Design the middle body of a winch servo's case, 40.5 x 20.2 mm in plan, between a bottom cover and a top case 22 mm apart. Along from the output axis (10.15 mm off centre) and up from the lower joint, it locates: the output's bearing, 5 x 11 x 3, foot at 15.2, loaded with 160 N; 2 mm gear pins at 10.9 (foot 17.3, gear resting at 19.2) and 20.54 (foot 22.8, gear resting at 25.1, hollow 7.2 mm wide below); and an upright motor, 17 x 17.6, glued in at 19.94, face at 16.5, with a 5 mm nose 1.5 high and a 1.7 mm hole 5 mm to one side. The motor's 3.84 mm pinion reaches 21.0 and drives a 15.36 mm wheel on the first pin. A sensor plate screws on at 3.65, 6.5 to each side, height 9.1, located by a 1 mm pin at 6.04. Case screws pass on 35.2 x 15. A control board rests on ledges in the bottom cover, its top 2.1 below the lower joint, and this part keeps it down. The lead's rubber boot, 5.8 x 3.3 at its neck, is squeezed in a notch in the end wall nearer the output, centred 0.5 below that joint. Damp hull; 10,000 a year.

Most of the seats that set a gear centre sit in this one part, so one mould holds them. It is injection moulded in PA6-GF30; the glass keeps it stiff and limits swelling in damp.

A 1.4 mm deck splits the body into a gear tray above and an open bay below. The bearing's pocket is sunk in the deck, with 1.2 mm of wall and a floor that bears on the outer ring only. The motor enters from below into a 17.06 mm pocket that opens with the draft, and a 1.6 mm peg in its hole fixes its angle.

The second gear pin stands almost over the motor's shaft, so it cannot reach the deck. A hood 6.6 mm across at its foot carries it, hollow for the pinion and cut away on one side for the 15.36 mm wheel. Two posts, tied to the side walls, take the sensor plate. Lips 0.9 mm high step into the neighbours at both joints.

The model, in build123d:

```python
"""Middle case. Heights count from the underside of the bottom cover, 5.5 below the lower joint;
x counts from the middle of the case, with the output axis at -10.15."""

import math
from collections import namedtuple
from build123d import *

CASE_L, CASE_W, CORNER_R = 40.5, 20.2, 0.7
COVER_Z = 5.5
SEAM_Z = 27.5
DRAFT = 0.5
OUTPUT_X = -10.15
SCREW_PITCH = (35.2, 15)
SCREW_HOLE = 2.2
SCREW_POST_D = 3.6
WALL = 1.7
LIP_H, LIP_T, LIP_PLAY = 0.9, 0.82, 0.05  # stepped lips at both seams
DECK_Z, DECK_T = 23.8, 1.4  # the gear deck
RIB_T, RIB_SIDE_X, RIB_SIDE_Y, RIB_END_X, RIB_END_Y = 1.2, 4.2, 6.3, 16.8, 4.6  # cradle the motor and keep the board on its ledges
Gear = namedtuple("Gear", "module teeth shift thinning", defaults=(0.02,))
MOTOR_PINION, WHEEL_1 = Gear(0.3, 10, 0.4), Gear(0.3, 50, -0.4, 0.04)
PINION_1, WHEEL_2 = Gear(0.3, 12, 0.4), Gear(0.3, 52, -0.4, 0.03)
LAST_CENTRES = 10.9  # from the output axis to the first gear pin, here called the middle one
CENTRES_OPEN = 0.04


def centres(a, b):
    return a.module * (a.teeth + b.teeth) / 2


def tip_d(gear):
    return gear.module * (gear.teeth + 2 + 2 * gear.shift)


MIDDLE_X = OUTPUT_X + LAST_CENTRES
FAR_X = MIDDLE_X + centres(PINION_1, WHEEL_2) + CENTRES_OPEN
MOTOR_X = MIDDLE_X + centres(MOTOR_PINION, WHEEL_1) + CENTRES_OPEN
PIN_D = 2
MIDDLE_PIN_Z = 22.8
FAR_PIN_Z = 28.3
PIN_BOSS_D = 4.2
LEAD_IN = 0.3
MOUTH = 0.15
END_PLAY = 0.2
PRESS = 0.02
STACK_Z = 24.7
HOOD_D, HOOD_Z, HOOD_ROOM_D, HOOD_ROOM_Z = 6.6, 30.6, 4.4, 26.9  # carries the far pin over the motor's pinion
MOTOR_D = 17
MOTOR_Z = 22
MOTOR_NOSE_D = 5
MOTOR_FIT = 0.06
PEG_Y = 5
PEG_D = 1.6
PEG_L = 1.2
Bearing = namedtuple("Bearing", "bore d width inner_d outer_bore")
LOWER_BEARING = Bearing(5, 11, 3, 6.8, 9.2)
LOWER_BEARING_Z = 20.7
RING_RELIEF = 0.15
SEAT_WALL, SEAT_FLOOR, SEAT_HOLE_D = 1.2, 1.1, 5.4
FEEDBACK_PINION = Gear(0.3, 10, 0.4)
IDLER_WHEEL = Gear(0.3, 30, -0.4)
IDLER_X = OUTPUT_X + centres(FEEDBACK_PINION, IDLER_WHEEL) + CENTRES_OPEN
IDLER_Z = 15.05
IDLER_PINION_L = 2.3
FINE_WHEEL_T = 1.4
IDLER_BOSS_D = 2.8
IDLER_PIN_L = 8
IDLER_PIN_Z = 11.9
IDLER_SOCKET_D = 1.02
CARRIER_Z, CARRIER_T, POST_X, POST_PITCH, POST_D = 13.3, 1.3, -6.5, 13, 3.4
SMALL_PILOT = 1.35
BOARD_Z = 2.6
BOARD_T = 0.8
LEAD_Z = 5
BOOT_W = 5.6
BOOT_H = 3.1
UP = (Align.CENTER, Align.CENTER, Align.MIN)
DOWN = (Align.CENTER, Align.CENTER, Align.MAX)
DECK_UNDER_Z = DECK_Z - DECK_T
WHEEL_1_ROOM_D = tip_d(WHEEL_1) + 0.3
IDLER_L = IDLER_PINION_L + FINE_WHEEL_T
SEAT_UNDER_Z = LOWER_BEARING_Z - SEAT_FLOOR
BOARD_TOP_Z = BOARD_Z + BOARD_T


def lean(height, degrees):
    return height * math.tan(math.radians(degrees))


def at_height(z):
    return Plane.XY.offset(z)


def half_section(*points):
    """The section of a round piece, from (diameter, height) points."""
    with BuildSketch(Plane.XZ) as section:
        with BuildLine():
            Polyline([(d / 2, z) for d, z in points], close=True)
        make_face()
    return section.sketch


def pinion_room():
    """The motor's nose and pinion stand in this room under the hood"""
    nose_d = MOTOR_NOSE_D + MOTOR_FIT
    with BuildPart() as room:
        revolve(half_section((0, MOTOR_Z), (nose_d + 2 * LEAD_IN, MOTOR_Z), (nose_d, MOTOR_Z + LEAD_IN), (nose_d, DECK_Z - 0.1), (HOOD_ROOM_D + 0.3, DECK_Z + 0.1),
                             (HOOD_ROOM_D - 0.15, HOOD_ROOM_Z), (0, HOOD_ROOM_Z)))
    return Pos(MOTOR_X, 0, 0) * room.part


def boot_neck(more=0.0):
    """The notch in the end wall; the boot's neck is larger by more."""
    with BuildSketch(Plane.YZ.offset(-CASE_L / 2)) as neck, Locations((0, LEAD_Z)):
        RectangleRounded(BOOT_W + more, BOOT_H + more, 0.6)
    return neck.sketch


lip_z, room_l, room_w = COVER_Z - LIP_H, CASE_L - 2 * WALL, CASE_W - 2 * WALL
tray_in = 2 * LIP_T + LIP_PLAY
with BuildPart() as case:
    with BuildSketch(at_height(COVER_Z)):
        RectangleRounded(CASE_L, CASE_W, CORNER_R)
    extrude(amount=SEAM_Z - COVER_Z, taper=DRAFT)

    # Lips with a lead-in, the bay under the deck and the gear tray over it
    with BuildSketch(at_height(COVER_Z)):
        Rectangle(room_l + 2 * LIP_T, SCREW_PITCH[1] - SCREW_POST_D - 0.8)
        Rectangle(SCREW_PITCH[0] - SCREW_POST_D - 0.8, room_w + 2 * LIP_T)
        with Locations((MOTOR_X, 0)):
            Rectangle(MOTOR_D / 3, CASE_W, mode=Mode.SUBTRACT)
    extrude(amount=-LIP_H)
    chamfer(case.edges().group_by(Axis.Z)[0], LEAD_IN)
    with BuildSketch(at_height(SEAM_Z)):
        Rectangle(CASE_L - 2 * (LIP_T + LIP_PLAY), SCREW_PITCH[1] - SCREW_POST_D - 0.8)
        Rectangle(SCREW_PITCH[0] - SCREW_POST_D - 0.8, CASE_W - 2 * (LIP_T + LIP_PLAY))
    extrude(amount=LIP_H)
    chamfer(case.edges().group_by(Axis.Z)[-1], LEAD_IN)
    with Locations((0, 0, SEAM_Z)):
        Box(CASE_L - 2 * tray_in, CASE_W - 2 * tray_in, LIP_H, align=UP, mode=Mode.SUBTRACT)
    with BuildSketch(at_height(lip_z)):
        RectangleRounded(room_l, room_w, 0.6)
    extrude(amount=DECK_UNDER_Z - lip_z, taper=DRAFT, mode=Mode.SUBTRACT)
    with BuildSketch(at_height(SEAM_Z)):
        RectangleRounded(CASE_L - 2 * tray_in, CASE_W - 2 * tray_in, 1)
    extrude(amount=DECK_Z - SEAM_Z, taper=1, mode=Mode.SUBTRACT)
    with Locations((0, 0, SEAM_Z)), GridLocations(*SCREW_PITCH, 2, 2):
        Cone(SCREW_POST_D / 2 + 0.1, SCREW_POST_D / 2 + 0.15, LIP_H, align=UP, mode=Mode.SUBTRACT)
        Cone(SCREW_POST_D / 2 + 0.2, SCREW_POST_D / 2 + 0.1, SEAM_Z - DECK_Z, align=DOWN)
        Cone(SCREW_HOLE / 2 + lean(SEAM_Z - lip_z, DRAFT), SCREW_HOLE / 2, SEAM_Z - lip_z, align=DOWN, mode=Mode.SUBTRACT)

    # Ribs round the motor and at the lead's end; their feet keep the board on its ledges
    with BuildSketch(at_height(DECK_UNDER_Z)):
        side_l, end_l = room_w / 2 + 0.4 - RIB_SIDE_Y, room_l / 2 + 0.4 - RIB_END_X
        with Locations((RIB_SIDE_X, 0)), GridLocations(0, 2 * RIB_SIDE_Y + side_l, 1, 2):
            Rectangle(RIB_T, side_l)
        with GridLocations(2 * RIB_END_X + end_l, 2 * RIB_END_Y, 2, 2):
            Rectangle(end_l, RIB_T)
    extrude(amount=BOARD_TOP_Z + END_PLAY / 2 - DECK_UNDER_Z, taper=DRAFT)
    with BuildSketch(at_height(lip_z)):
        Rectangle(CASE_L, CASE_W)
        Rectangle(room_l - 0.4, room_w - 0.4, mode=Mode.SUBTRACT)
    extrude(amount=-2, mode=Mode.SUBTRACT)
    with Locations((MOTOR_X, 0, MOTOR_Z)):
        Cone((MOTOR_D + MOTOR_FIT) / 2 + lean(MOTOR_Z - BOARD_Z, DRAFT), (MOTOR_D + MOTOR_FIT) / 2, MOTOR_Z - BOARD_Z, align=DOWN, mode=Mode.SUBTRACT)
        Cone(PEG_Y + PEG_D - 0.1, PEG_Y + PEG_D, DECK_UNDER_Z - MOTOR_Z, align=UP)
    with Locations((MOTOR_X, PEG_Y, MOTOR_Z)):
        Cylinder(PEG_D / 2, PEG_L - LEAD_IN, align=DOWN)
    with Locations((MOTOR_X, PEG_Y, MOTOR_Z - PEG_L)):
        Cone(PEG_D / 2 - LEAD_IN, PEG_D / 2, LEAD_IN, align=UP)

    # Hood for the far pin, relieved for wheel 1
    with Locations((FAR_X, 0, DECK_Z)):
        Cone(HOOD_D / 2, HOOD_D / 2 - lean(HOOD_Z - DECK_Z, 1), HOOD_Z - DECK_Z, align=UP)
    with Locations((MIDDLE_X, 0, DECK_Z)):
        Cone(WHEEL_1_ROOM_D / 2, WHEEL_1_ROOM_D / 2 + lean(HOOD_Z - DECK_Z + 1, DRAFT), HOOD_Z - DECK_Z + 1, align=UP, mode=Mode.SUBTRACT)
    add(pinion_room(), mode=Mode.SUBTRACT)

    # Sockets for the gear pins
    with Locations((MIDDLE_X, 0, DECK_Z)):
        Cylinder(PIN_BOSS_D / 2, STACK_Z - DECK_Z, align=UP)
    with Locations((MIDDLE_X, 0, MOTOR_Z)):
        Cone(PIN_BOSS_D / 2 - 0.3, PIN_BOSS_D / 2 - 0.2, DECK_UNDER_Z - MOTOR_Z, align=UP)
    for x, z, pin_z in ((MIDDLE_X, STACK_Z, MIDDLE_PIN_Z), (FAR_X, HOOD_Z, FAR_PIN_Z)):
        with Locations((x, 0, z)):
            Cylinder((PIN_D - PRESS) / 2, z - pin_z, align=DOWN, mode=Mode.SUBTRACT)
            Cone((PIN_D - PRESS) / 2, PIN_D / 2 + MOUTH, MOUTH, align=DOWN, mode=Mode.SUBTRACT)

    # Under the deck: the lower bearing's seat, posts for the sensor's carrier and the idler pin's socket
    boss_r, seat_d = LOWER_BEARING.d / 2 + SEAT_WALL, LOWER_BEARING.d - PRESS
    post_z, idler_top_z = CARRIER_Z + CARRIER_T, IDLER_Z + IDLER_L + END_PLAY
    with Locations((OUTPUT_X, 0, SEAT_UNDER_Z)):
        Cone(boss_r, boss_r + 0.1, DECK_UNDER_Z - SEAT_UNDER_Z, align=UP)
    with BuildSketch(at_height(post_z)), Locations((POST_X, 0)), PolarLocations(POST_PITCH / 2, 2, 90):
        Circle(POST_D / 2)
        Rectangle((room_w - POST_PITCH) / 2 + 0.3, POST_D, align=(Align.MIN, Align.CENTER))
    extrude(amount=DECK_UNDER_Z - post_z, taper=-DRAFT)
    with Locations((POST_X, 0, post_z)), GridLocations(0, POST_PITCH, 1, 2):
        Cone(SMALL_PILOT / 2, SMALL_PILOT / 2 - lean(DECK_Z - post_z, DRAFT), DECK_Z - post_z, align=UP, mode=Mode.SUBTRACT)
        Cone(SMALL_PILOT / 2 + LEAD_IN, SMALL_PILOT / 2 - 0.1, LEAD_IN + 0.1, align=UP, mode=Mode.SUBTRACT)
    with Locations((IDLER_X, 0, idler_top_z)):
        Cone(IDLER_BOSS_D / 2, IDLER_BOSS_D / 2 + 0.1, DECK_UNDER_Z - idler_top_z, align=UP)
        Cylinder(IDLER_SOCKET_D / 2, IDLER_PIN_Z + IDLER_PIN_L + END_PLAY - idler_top_z, align=UP, mode=Mode.SUBTRACT)
        Cone(IDLER_SOCKET_D / 2 + LEAD_IN, IDLER_SOCKET_D / 2, LEAD_IN, align=UP, mode=Mode.SUBTRACT)
    relief_z = LOWER_BEARING_Z - RING_RELIEF
    pocket = half_section((0, DECK_Z), (seat_d + 2 * LEAD_IN, DECK_Z), (seat_d, DECK_Z - LEAD_IN), (seat_d, LOWER_BEARING_Z), (LOWER_BEARING.outer_bore, LOWER_BEARING_Z),
                          (LOWER_BEARING.outer_bore, relief_z), (SEAT_HOLE_D, relief_z), (SEAT_HOLE_D, SEAT_UNDER_Z), (0, SEAT_UNDER_Z))
    revolve(Pos(OUTPUT_X, 0, 0) * pocket, Axis((OUTPUT_X, 0, 0), (0, 0, 1)), mode=Mode.SUBTRACT)
    extrude(boot_neck(), WALL + 0.3, mode=Mode.SUBTRACT)

result = case.part
```
